Right wall and half floor of a 2.3 kg humanoid's trunk; a mirrored partner meets it at x = 0. From the hip axes: x to the robot's right, y back, z up.

- Yaw servo stands on z = 51, axis x 29, y 0. A bearing housing hangs under z = 49.5; hold down its 21 mm outer ring, clear the 16.7 mm inner. M2 screws: x 20/38, y −12.5; x 21.5/36.5, y 19.5.
- Shoulder servo: face x = 42.5, axis y 0, z 133.5. Pad 1.5 proud, 17 wide, down to z 105.5, with a 19 mm round. M2: y ±9.5, z 141.7/103.
- Screws at (y, z): chest, 2.2 mm tapping, (−14, 64), (−14, 96); M2 for shelf (8.5, 96); top (−13.7, 145.5); rear box, inside x = 44, (18, 107.5), (18, 145.5). The box's boards reach out to x = 43.5 behind y = 26.8, above z = 94.
- Door: inner face y = 41, M2 at x 36, z 55.5.
- Battery: 37 wide, front end y = −29.4, 1 mm foam.
- Plugged leads pass near x 25, y 34 downward and y −1.5, z 96 outward, over rubber edging 0.7 mm thick.

Hip moment 0.7 N m, 2.9 stalled. Indoors; 300 yearly.

Hip, shoulder, battery and covers all locate on this wall, so I make wall, half floor and battery stop from one blank. It is 1.5 mm 5052, laser-cut and bent. The laser places most of the holes in one pass.

**Floor.** A 17.8 mm hole clears the turning inner ring and still covers the edge of the 21 mm outer ring. The floor thus keeps the bearing in, and needs no separate cover. The housing's 2.4 mm screw hole at x 38 ends 1.8 mm from the side bend, where 3 mm is usual, and if it were lasered to size, bending could pull it toward the wall. So it is lasered at 1.5 mm, and drilled to 2.4 mm after bending.

**Shoulder.** The servo's pad drops into a window with 0.3 mm play. Pad and sheet are both 1.5 mm thick, so they end flush, and the four M2 screws locate the servo: in their 2.4 mm holes they have 0.2 mm play, less than the pad.

**Battery stop.** A tongue bends up in front, with its inner face at y = −30.4, which leaves 1 mm for foam. It rises to z = 76.

**Door.** A small tab carries a self-clinching M2 nut. The nut's 3.6 mm hole ends 1.2 mm from the bend, where 3 mm is usual, and if it were lasered to size, bending would pull it out of round. So it is lasered at 2.5 mm, and drilled and reamed to 3.6 mm after bending; only then is the nut pressed in.

**Leads.** Both notches are 8 mm wide and open at one end, the arm's into the shoulder window. A lead goes in with its plugs on.

The three curved slots in the wall are a vent.

The part in build123d (millimetres):

```python
"""Right torso side. Here x points to the robot's left: the part is drawn at positive x and mirrored at the end, so it lies at negative x."""

import math
from build123d import *

T = 1.5
K = 2 * T  # from the outer corner of a bend to where the flat begins; the inner radius is one thickness
M2_FREE = 2.4
SMALL_CLINCH_HOLE = 3.6  # finished size: lasered at 2.5, drilled and reamed after bending
HIP_X = 29
SHOULDER_Z = 133.5
DISC_D = 19
LEG_HOLE_X = 7.5
LEG_OUTPUT_ROWS = (11, 19.5)
ARM_HOLE_X, ARM_HEAD_ROW, ARM_TAIL_ROW = 9.5, 8.2, -30.5
ARM_PAD_W, ARM_PAD_END, ARM_PAD_CORNER = 17, 28, 3
YAW_FRONT_SCREWS = [(-9, -12.5), (9, -12.5)]
YAW_ROWS = LEG_OUTPUT_ROWS[1:]
YAW_COVER_D = 17.8
TORSO_X, TORSO_FRONT, TORSO_BACK = 44, -17, 40
TORSO_FLOOR, TORSO_STEP, TORSO_TOP, TOWER_BACK = 49.5, 89.3, 151.5, 22.5
VENT, VENT_R, VENT_HUB_R = (10.5, 71), 12.5, 4
CHEST_SCREWS, SHELF_SCREW, TOP_SCREW = [(-14, 64), (-14, 96)], (8.5, 96), (-13.7, 145.5)
BOX_SCREWS = [(18, 107.5), (18, 145.5)]  # the upper one is reached with the arm raised forward
DOOR_Y = 42.5
DOOR_SCREWS = [(36, 55.5), (36, 84)]
DECK_BACK = DOOR_Y - T - K  # where the door's tabs leave floor and shelf
LEAD_NOTCH = (8, 7)
ARM_LEAD, LEG_LEAD = (-1.5, 93), (25, DECK_BACK - LEAD_NOTCH[1])  # the notches' closed ends, in the side, and in shelf and floor
CELL_LENGTH = 65
PACK_END = 1.5
PACK_WRAP = 0.2
PACK_LENGTH = CELL_LENGTH + 2 * PACK_END + 2 * PACK_WRAP
LINER_T = 1
STOP_W = 36
STOP_TOP = 76
PAD_SQUEEZED = 2
BATTERY_FRONT = DOOR_Y - T - PAD_SQUEEZED - PACK_LENGTH
STOP_Y = BATTERY_FRONT - LINER_T - T


def polygon(corners):
    """A face through the corners, each rounded by its radius if it has one."""
    marks, edges = [], []
    for before, corner, after in zip([corners[-1], *corners], corners, [*corners[1:], corners[0]]):
        at = Vector(*corner[:2])
        back, on = (Vector(*before[:2]) - at).normalized(), (Vector(*after[:2]) - at).normalized()
        radius, half = (corner[2] if len(corner) > 2 else 0), math.radians(back.get_angle(on)) / 2
        reach = radius / math.tan(half)
        marks.append((at + back * reach, at + (back + on).normalized() * (radius / math.sin(half) - radius) if radius else None, at + on * reach))
    for (start, middle, end), following in zip(marks, [*marks[1:], marks[0]]):
        if middle is not None:
            edges.append(Edge.make_three_point_arc(start, middle, end))
        if (following[0] - end).length > 1e-6:
            edges.append(Edge.make_line(end, following[0]))
    face = Face(Wire(edges))
    return face if face.normal_at().Z > 0 else -face


def flipped(corners):
    return [(-c[0], *c[1:]) for c in reversed(corners)]


def both(half):
    """A symmetric outline from its half."""
    return half + flipped(half)


def lead_notch(grow=0, size=LEAD_NOTCH):
    """From its closed end at the origin along +v."""
    half = size[0] / 2 + grow
    return [(-half, -grow, 1 + grow), (half, -grow, 1 + grow), (half, size[1]), (-half, size[1])]


def shape(outline, windows=(), holes=(), eyes=()):
    """A sketch: the outline with its round eyes, less windows and holes; eyes and holes are (u, v, diameter)."""
    with BuildSketch() as sketch:
        add(polygon(outline))
        for u, v, d in eyes:
            with Locations((u, v)):
                Circle(d / 2)
        for window in windows:
            add(polygon(window) if isinstance(window, list) else window, mode=Mode.SUBTRACT)
        for u, v, d in holes:
            with Locations((u, v)):
                Circle(d / 2, mode=Mode.SUBTRACT)
    return sketch.sketch


PLANES = {"x": (Plane.YZ, Vector(1, 0, 0)), "y": (Plane.XZ, Vector(0, 1, 0)), "z": (Plane.XY, Vector(0, 0, 1))}


def prism(axis, start, end, sketch, mode=Mode.ADD):
    """Extrudes a sketch along an axis; its (u, v) are the two other axes in their order."""
    plane, way = PLANES[axis]
    extrude(sketch.moved(Pos(way * min(start, end)) * plane.location), abs(end - start), dir=way, mode=mode)


def wall(axis, outer, sketch, inward=None, t=T):
    """A flat of sheet with its outer face at that coordinate."""
    prism(axis, outer, outer + t * (inward or -math.copysign(1, outer)), sketch)


def bend(axis, span, corner, outward, angle=90, t=T):
    """A bend along an axis round the outer corner (u, v), which points outward by those signs."""
    centre = Vector(corner[0] - 2 * t * outward[0], corner[1] - 2 * t * outward[1])
    arc = lambda r: [centre + Vector(outward[0] * math.cos(math.radians(a)), outward[1] * math.sin(math.radians(a))) * r for a in (0, angle / 2, angle)]
    inner, outer = arc(t), arc(2 * t)
    prism(axis, *span, Face(Wire([Edge.make_three_point_arc(*inner), Edge.make_line(inner[2], outer[2]), Edge.make_three_point_arc(*outer[::-1]), Edge.make_line(outer[0], inner[0])])))


def servo_pad(play=0):
    """The raised middle of an arm servo's face, about its axis."""
    half, end = ARM_PAD_W / 2 + play, ARM_PAD_END + play
    return shape(both([(half, 0), (half, ARM_PAD_CORNER - end), (half - ARM_PAD_CORNER, -end)]), eyes=[(0, 0, DISC_D + 2 * play)])


ARM_HOLES = [(s * ARM_HOLE_X, y) for s in (-1, 1) for y in (ARM_HEAD_ROW, ARM_TAIL_ROW)]
DOOR_TAB = (32.5, TORSO_X - T - K)
YAW_TAIL_SCREWS = [(s * LEG_HOLE_X, y) for s in (-1, 1) for y in YAW_ROWS]


def swirl(k):
    """One of the three blades of a side vent."""
    at = lambda r, a: Vector(*VENT) + Vector(r, 0).rotate(Axis.Z, a + 120 * k)
    outer = [at(VENT_R, a) for a in (25, 72, 119)]
    inner = [at(VENT_HUB_R, a) for a in (170, 140, 110)]
    return Face(Wire([Edge.make_three_point_arc(*outer), Edge.make_three_point_arc(outer[2], at(8.3, 137), inner[0]), Edge.make_three_point_arc(*inner), Edge.make_three_point_arc(inner[2], at(8, 50), outer[0])]))


side = -1

edge, seam, tongue, door, back = TORSO_X - K, 0.15, STOP_W / 2, DOOR_Y - T, TORSO_BACK - T
low, top, (a, b), inner = TORSO_FLOOR, TORSO_TOP - 1, DOOR_TAB, LEG_LEAD[0] - LEAD_NOTCH[0] / 2
floor = [(seam, STOP_Y + K), (tongue, STOP_Y + K), (tongue, TORSO_FRONT), (edge, TORSO_FRONT), (edge, DECK_BACK), (inner, DECK_BACK), (inner, door, 1), (seam, door)]
yaw_holes = [(HIP_X, 0, YAW_COVER_D), *((HIP_X + x, y, M2_FREE) for x, y in YAW_FRONT_SCREWS + YAW_TAIL_SCREWS)]  # the one at x 38 is lasered at 1.5, and drilled to size after bending
slit = [(back - 0.5, TORSO_STEP, 0.5), (back - 0.5, 79, 0.5), (back - 2, 79, 0.5), (back - 2, TORSO_STEP, 0.5)]
reveal = [(14, top, 0.3), (14, top - 1.2, 0.3), (-12, top - 1.2, 0.3), (-12, top, 0.3)]
outline = [(TORSO_FRONT, low + K), (TORSO_BACK, low + K), (TORSO_BACK, TORSO_STEP, 1), *slit, (TOWER_BACK, TORSO_STEP, 1), (TOWER_BACK, top, 1), *reveal, (TORSO_FRONT, top, 1)]
(y, z), half, pad_end = ARM_LEAD, LEAD_NOTCH[0] / 2, SHOULDER_Z - ARM_PAD_END
throat = [(y - half, z + LEAD_NOTCH[1]), (y + half, z + LEAD_NOTCH[1]), (-y + half, pad_end), (y - half, pad_end)]
windows = [servo_pad(0.3).moved(Pos(0, SHOULDER_Z)), polygon(lead_notch()).moved(Pos(*ARM_LEAD)), throat, *map(swirl, range(3))]
holes = [(*at, M2_FREE) for at in (*CHEST_SCREWS, SHELF_SCREW, TOP_SCREW, *BOX_SCREWS, *((y, SHOULDER_Z + z) for y, z in ARM_HOLES))] + [(*VENT, 3)]
with BuildPart() as part:
    wall("z", low, shape(floor, [polygon(lead_notch()).moved(Pos(*LEG_LEAD))], yaw_holes), inward=1)
    bend("y", (TORSO_FRONT, DECK_BACK), (TORSO_X, low), (1, -1))
    wall("x", TORSO_X, shape(outline, windows, holes))
    bend("x", (seam, tongue), (STOP_Y, low), (-1, -1))  # the battery's stop
    wall("y", STOP_Y, shape([(seam, low + K), (tongue, low + K), (tongue, STOP_TOP, 2), (seam, STOP_TOP)]))
    bend("x", DOOR_TAB, (door, low), (1, -1))
    wall("y", door, shape([(a, low + K), (b, low + K), (b, low + 9.5, 2), (a, low + 9.5, 2)], holes=[(*DOOR_SCREWS[0], SMALL_CLINCH_HOLE)]))
    if side < 0:
        mirror(about=Plane.YZ, mode=Mode.REPLACE)

result = part.part
```
